- This part spans a swinging stop lever on a robot's base and backs the two pads that the lever hits.
- Datum: the lever's Ø20 pin, where it leaves the flat seat on the base. The pin stands 46 mm above the seat and needs support above the lever.
- The lever is 24.6 mm high and starts 0.2 mm above the seat.
- The base offers two M16 threads, 88 mm either side of the pin, on a seat reaching 108 mm to each side.
- Pads: Ø24 × 36, each held by an M5 × 12 screw through a 5 mm floor. Their backs are centred 65.3 mm to each side, 6.4 mm toward the robot's turning axis and 12.5 mm up. They point inward, turned 32° toward that axis.
- A crushing pad takes 1.5 kJ in 14 mm, so it pushes with about 107 kN.
- The turret sweeps to 25 mm from the pin's axis.
- Dust and splashes; 800 a year.

A crash sends about 107 kN into one leg as a blow, so I want a tough metal in a thick, simple shape. Ductile iron gives both, and a sand casting brings the arch close to size.

The bridge is 210 mm long and 40 mm wide, which leaves 5 mm to the sweeping turret. The mould parts through the pin's axis, so each half needs only 20 mm of depth at 1.5° draft.

The feet are milled flat. The window is milled 25 mm high, giving the lever 0.4 mm of total play. Its sides are cut at 32°, so the same milling makes the pads' seats square to their load. Above the lever, 21 mm of roof holds the top of the pin, which is then supported on both sides of the lever.

The M16 heads sink into counterbores and clamp 29 mm of iron.

The two screws alone hold the bridge too weakly against sliding. Even at class 12.9 the screws clamp with about 140 kN each and hold 2 × 140 × 0.15 = 42 kN by friction, which leaves at least 65 kN of a crash to the pin. The pin stands free for 25 mm between seat and roof, so 65 kN × 12.5 mm over its 785 mm³ gives about 1000 MPa, and a plain steel pin bends. So a hardened ring dowel sits round each screw, Ø24 × 12 with a 17 mm bore, in recesses 6.5 mm deep in the foot and in the base's seat. The push comes in beside one foot and at 32°, so that foot's ring takes about 70 kN and bears about 310 MPa in shear. The rings are ground to h6 and the recesses bored to H7, in one setting with the pin's hole, so the rings take the push before the pin bends.

I ask the base's designer for the same two recesses in the seat, bored in one setting with the pin's hole there too. They take 6.5 mm of thread from the base, so its threads must go 6 mm deeper. The screws are M16 × 60, which leaves 24.5 mm of them in the thread. The base has no such recesses yet, and until it has them the bridge is too weakly held for a crash and must not go into service.

The model, in OpenSCAD:

```openscad
// Stop bridge. The origin is on the robot's turning axis, level with the base's underside; the brief's datum is at (-275, 0, 214).

$fn = 96;
eps = 0.01;

DRAFT = 1.5;  // on castings moulded from a pattern; those cast in printed sand need none

// The J1 pad: a cup of soft aluminium, screwed on through its floor
PAD_LENGTH = 36;
PAD_FLOOR = 5;
PAD_SCREW = 5;
PAD_SCREW_PITCH = 0.8;
PAD_SCREW_LENGTH = 12;

STOP_PIVOT = [-275, 0];
STOP_SEAT = 214;
STOP_WINDOW = 239;
STOP_HEADS = 243;
STOP_TOP = 260;
STOP_SCREWS = [[-275, -88], [-275, 88]];
STOP_SCREW_CLEAR = 17.5;  // M16
STOP_SCREW_HEAD = 24;
STOP_FLARE = 32;
STOP_PIN = 20;
STOP_RING = 24;  // recesses for the ring dowels that keep the feet from sliding
STOP_RING_DEPTH = 6.5;
STOP_HUB = 16;

STOP_LENGTH = 210;
STOP_HALF_WIDTH = 20;
STOP_CORNER = 4;

pad_seat = STOP_HUB + PAD_LENGTH;

// A point on the seat of the pad at +y, from above
function seat_point(along) = [
    STOP_PIVOT.x + (40 + along) * cos(STOP_FLARE) - pad_seat * sin(STOP_FLARE),
    STOP_PIVOT.y + (40 + along) * sin(STOP_FLARE) + pad_seat * cos(STOP_FLARE)
];

// Places its children on the seats of the pads, with z pointing out of the seat
module at_pads() {
    for (side = [1, -1])
        translate([STOP_PIVOT.x, STOP_PIVOT.y, (STOP_SEAT + STOP_WINDOW) / 2])
            rotate([0, 0, side * STOP_FLARE])
                translate([40, side * pad_seat, 0])
                    rotate([side * 90, 0, 0])
                        children();
}

// Threaded hole from z = 0 down; under the thread the tap drill runs on
module tapped(size, pitch, depth) {
    translate([0, 0, -depth])
        cylinder(d = size, h = depth + eps);
    translate([0, 0, -depth - 2 * pitch])
        cylinder(d = size - pitch, h = 2 * pitch + eps);
}

// From above: its sides are the seats of the pads
module bridge_window() {
    a = seat_point(-34);
    b = seat_point(19);
    polygon([a, b, [b.x, -b.y], [a.x, -a.y]]);
}

// It parts through the pin's axis, and has stock under its feet
module stop_bridge_casting() {
    foot = STOP_SEAT - 4;
    hull()
        for (side = [1, -1], end = [1, -1], z = [foot, STOP_TOP - STOP_CORNER])
            translate([STOP_PIVOT.x, end * (STOP_LENGTH / 2 - STOP_CORNER), z])
                rotate([0, side * 90, 0])
                    cylinder(h = STOP_HALF_WIDTH, r1 = STOP_CORNER,
                             r2 = STOP_CORNER - STOP_HALF_WIDTH * tan(DRAFT));
}

difference() {
    stop_bridge_casting();

    // Machined feet
    translate([STOP_PIVOT.x - STOP_HALF_WIDTH - 1, -STOP_LENGTH / 2 - 1, STOP_SEAT - 10])
        cube([2 * STOP_HALF_WIDTH + 2, STOP_LENGTH + 2, 10]);

    translate([0, 0, STOP_SEAT - 1])
        linear_extrude(STOP_WINDOW - STOP_SEAT + 1)
            bridge_window();

    for (point = STOP_SCREWS)
        translate(point) {
            translate([0, 0, STOP_SEAT - 1])
                cylinder(d = STOP_SCREW_CLEAR, h = STOP_TOP - STOP_SEAT + 2);
            translate([0, 0, STOP_HEADS])
                cylinder(d = STOP_SCREW_HEAD + 1, h = STOP_TOP - STOP_HEADS + 1);
            translate([0, 0, STOP_SEAT - 1])
                cylinder(d = STOP_RING, h = STOP_RING_DEPTH + 1);
        }

    at_pads()
        tapped(PAD_SCREW, PAD_SCREW_PITCH, PAD_SCREW_LENGTH - PAD_FLOOR + 2 * PAD_SCREW_PITCH);

    translate([STOP_PIVOT.x, STOP_PIVOT.y, STOP_WINDOW - 1])
        cylinder(d = STOP_PIN, h = STOP_TOP - STOP_WINDOW + 2);
}
```
